Two of these, face to face, form an arm that clamps a felt pen on a small walking toy. The datum is the tilt bolt; x runs outward, and the halves meet on y = 0.
- At x = 0 both halves lie in a fork 3.04 mm wide, whose cheeks reach 5.7 mm round the bolt.
- Pen: 8 mm across, at x = 14, square to the arm.
- At x = 25.5 a paddle turns between the halves: hub 9 mm across and 2.96 mm thick, blade 1.8 mm.
- Bolts: M2.5 by 8; nuts 5 mm across flats, 2 mm high. The fork holds its own nut.
- The pen slides by hand, from either end, but holds against 5 N.
- The tilt joint carries 75 N·mm by friction.
- 600,000 a year, and a child can't be asked to tell left from right.

One shape that serves as both halves settles the left-and-right question and needs only one mould. It is a 1.5 mm ABS strap, 11.4 mm high, pulled straight off across the pen.

At the fork the strap lies against the middle plane, so two make 3.0 mm. Beyond the pen it steps out by its own thickness and leaves the 3.0 mm gap for the paddle's hub. A small ledge stops the hub with the holes in line.

The strap bows round the pen with 0.35 mm of clearance. Two ribs in each half close to 7.8 mm across, so the bow springs 0.1 mm a side over the barrel. I estimate 12 N to slide it. The ribs are ramped at both ends for a pen from either side, and gussets stiffen the feet of the bow.

The outer end carries a boss with a hexagon pocket for nut or bolt head. A shallow dish at the tilt bolt moves the friction out to the rim.

The model, in CadQuery:

```python
"""Holder half. x runs from the tilt bolt to the end bolt, z along the pen; the two halves meet on y = 0."""

import math
import cadquery as cq

DRAFT = 1  # degrees, on moulded walls
EDGE = 0.4  # rounded edges and lead-ins
ARM_W = 11.4
HOLDER_L = 25.5
PEN_AT = 14
LEAF_T = 1.5  # holder half
HUB_D, HUB_H = 8.9, 5.2  # bosses round the bolts; height from the middle plane
POCKET_AF, POCKET_FLOOR = 5.15, 2.8  # for an ISO 4032 M2.5 nut
BOLT_HOLE = 2.7
STOP_PLAY, STOP_W, END_STOP_L = 0.05, 0.9, 5  # the paddle's hub is pushed in to a stop, with the bolt holes in line
DISH_D, DISH_H = 7, 0.1  # friction faces bear at their rims only, so that the hubs spring under the bolts
BOW_R, BOW_BORE = 5.6, 4.35
GRIP, GRIP_W, GRIP_ANGLES, GRIP_RAMP = 0.2, 0.9, (60, 120), 1.2  # ribs inside the bow close that much under the pen, which slides at about 12 N
GUSSET_T, GUSSET_Z, GUSSET_RUN = 1.3, 2.3, 1.6
END_T = 1.8
END_HUB_D = 9
PEN_D = 8


def polar(radius, angle):
    return radius * math.cos(math.radians(angle)), radius * math.sin(math.radians(angle))


def side_view(x, y, z=0):
    return cq.Workplane(cq.Plane(origin=(x, y, z), xDir=(1, 0, 0), normal=(0, 1, 0)))


half = (
    cq.Workplane("XY")
    .moveTo(PEN_AT - HOLDER_L, 0)
    .lineTo(PEN_AT - BOW_BORE, 0)
    .threePointArc((PEN_AT, BOW_BORE), (PEN_AT + math.sqrt(BOW_BORE**2 - LEAF_T**2), LEAF_T))
    .lineTo(PEN_AT + HOLDER_L, LEAF_T)
    .lineTo(PEN_AT + HOLDER_L, 2 * LEAF_T)
    .lineTo(PEN_AT + math.sqrt(BOW_R**2 - (2 * LEAF_T) ** 2), 2 * LEAF_T)
    .threePointArc((PEN_AT, BOW_R), (PEN_AT - math.sqrt(BOW_R**2 - LEAF_T**2), LEAF_T))
    .lineTo(PEN_AT - HOLDER_L, LEAF_T)
    .close()
    .extrude(ARM_W, both=True)
)
half = half.intersect(
    side_view(HOLDER_L / 2, 0).slot2D(HOLDER_L + ARM_W, ARM_W).extrude(ARM_W, taper=DRAFT)
)

# corners between the bow and the leaves, then the outline of the back
half = (
    half.edges("|Z")
    .filter(lambda e: math.hypot(e.Center().x - PEN_AT, e.Center().y) > BOW_R - 0.01)
    .fillet(EDGE)
)
half = (
    half.faces()
    .filter(lambda f: f.normalAt().y > 0.3 and f.Center().y > LEAF_T - 0.01)
    .edges("not |Z")
    .fillet(EDGE * 0.75)
)

for way, face in ((-1, LEAF_T), (1, 2 * LEAF_T)):  # round-backed gussets
    foot, head = (math.sqrt(BOW_R**2 - y**2) for y in (face, face + GUSSET_RUN))
    for z in (-GUSSET_Z, GUSSET_Z):
        gusset = (
            side_view(PEN_AT + way * (foot + EDGE), face - 0.1, z)
            .slot2D(GUSSET_T * 1.5, GUSSET_T)
            .workplane(offset=GUSSET_RUN + 0.1)
            .center(way * (head - 0.2 - foot - EDGE), 0)
            .slot2D(GUSSET_T * 0.6 * 1.5, GUSSET_T * 0.6)
            .loft()
        )
        half = half.union(gusset)

# ribs, ramped at both ends
end, grip = ARM_W / 2 - EDGE / 2, (PEN_D - GRIP) / 2
ribs = (
    cq.Workplane("XZ")
    .polyline([(BOW_BORE + 0.05, -end), (BOW_BORE + 0.05, end), (grip, end - GRIP_RAMP), (grip, GRIP_RAMP - end)])
    .close()
    .revolve(360, (0, 0), (0, 1))
    .intersect(
        cq.Workplane("XY")
        .pushPoints([polar(PEN_D / 2, angle) for angle in GRIP_ANGLES])
        .box(GRIP_W, 2 * GRIP_W, ARM_W)
    )
)
half = half.union(ribs.translate((PEN_AT, 0, 0)))

# the paddle's hub stops on this ledge
ledge = (
    side_view(HOLDER_L, LEAF_T)
    .circle(END_HUB_D / 2 + STOP_PLAY + STOP_W)
    .circle(END_HUB_D / 2 + STOP_PLAY)
    .extrude(END_T / 2 + 0.1 - LEAF_T)
    .intersect(cq.Workplane("XY", origin=(HOLDER_L - ARM_W / 2, 0, 0)).box(ARM_W, ARM_W, END_STOP_L))
)
half = half.union(ledge)

half = half.cut(side_view(0, LEAF_T).circle(DISH_D / 2).extrude(DISH_H, both=True))

hub = (
    side_view(HOLDER_L, 2 * LEAF_T)
    .circle(HUB_D / 2)
    .extrude(HUB_H - 2 * LEAF_T)
    .faces(">Y")
    .edges()
    .fillet(EDGE)
)
half = half.union(hub)

pocket = (
    cq.Workplane("ZX", origin=(HOLDER_L, POCKET_FLOOR, 0))
    .polygon(6, POCKET_AF / math.cos(math.radians(30)))
    .extrude(HUB_H)
)
half = half.cut(pocket)

bolts = side_view(0, 0).pushPoints([(0, 0), (HOLDER_L, 0)]).circle(BOLT_HOLE / 2).extrude(ARM_W, both=True)
half = half.cut(bolts)

result = half
```
